Under the front of a benchtop oven's cabinet, a part is needed that leads the weight from the two side walls into two feet; 400 are made a year. Measured from the cabinet's centre line, its front face and the upper face of its 1.2 mm steel floor, the side walls stand at 230 mm, the feet's M6 studs come up through the floor at 205 mm to either side and 25 mm behind the front, ending 8.8 mm above the floor, and slabs of insulation have their underside 12 mm above the floor and need a rest there. The oven with its load weighs 92 kg and may rock onto two feet, so one foot can carry 450 N; the floor is clear for 227 mm to either side, indoors and dry.

The load comes down 25 mm outside each foot, so the bending moment is 450 × 25 = 11,250 N·mm. A 30 mm strip of the 1.2 mm floor has a section modulus of 7 mm³ and would fold.

I make a channel of 2 mm DC01 steel, 30 mm wide and 12 mm high. At the foot hole its modulus is about 135 mm³, which gives 83 MPa, well within mild steel. The two upright flanges do a second job: their edges are the rest for the insulation, and they stand 3 mm above the studs' tips.

The channel is 452 mm long, so it reaches almost to both walls. Two 8.7 mm holes at ±205 mm take self-clinching M6 nuts for the feet. It is laser-cut and folded twice, with flanges six thicknesses high, which a brake can hold. It is spot-welded to the floor and coated with the cabinet.

The part in CadQuery (millimetres):

```python
"""Front bearer."""

import cadquery as cq

WIDTH, DEPTH = 460, 570
HALF = WIDTH / 2
FEET = [(x, y) for y in (25, DEPTH - 25) for x in (25 - HALF, HALF - 25)]
CLINCH_M6 = 8.7
BEARER_T = 2
BEARER_H = 12
FRONT_BEARER = (10, 40)


def bearer(front, rear):
    """A channel across the floor, which leads the weight from the sides into two feet"""
    length = WIDTH - 8
    middle = (front + rear) / 2
    inside = (
        cq.Workplane("XY", origin=(0, middle, BEARER_T))
        .box(length, rear - front - 2 * BEARER_T, BEARER_H - BEARER_T, centered=(True, True, False))
        .edges("|X and <Z")
        .fillet(BEARER_T)
    )
    return (
        cq.Workplane("XY", origin=(0, middle, 0))
        .box(length, rear - front, BEARER_H, centered=(True, True, False))
        .edges("|X and <Z")
        .fillet(2 * BEARER_T)
        .cut(inside)
        .copyWorkplane(cq.Workplane("XY"))
        .pushPoints([(x, y) for x, y in FEET if front < y < rear])
        .circle(CLINCH_M6 / 2)
        .cutBlind(BEARER_T)
    )


result = bearer(*FRONT_BEARER)
```
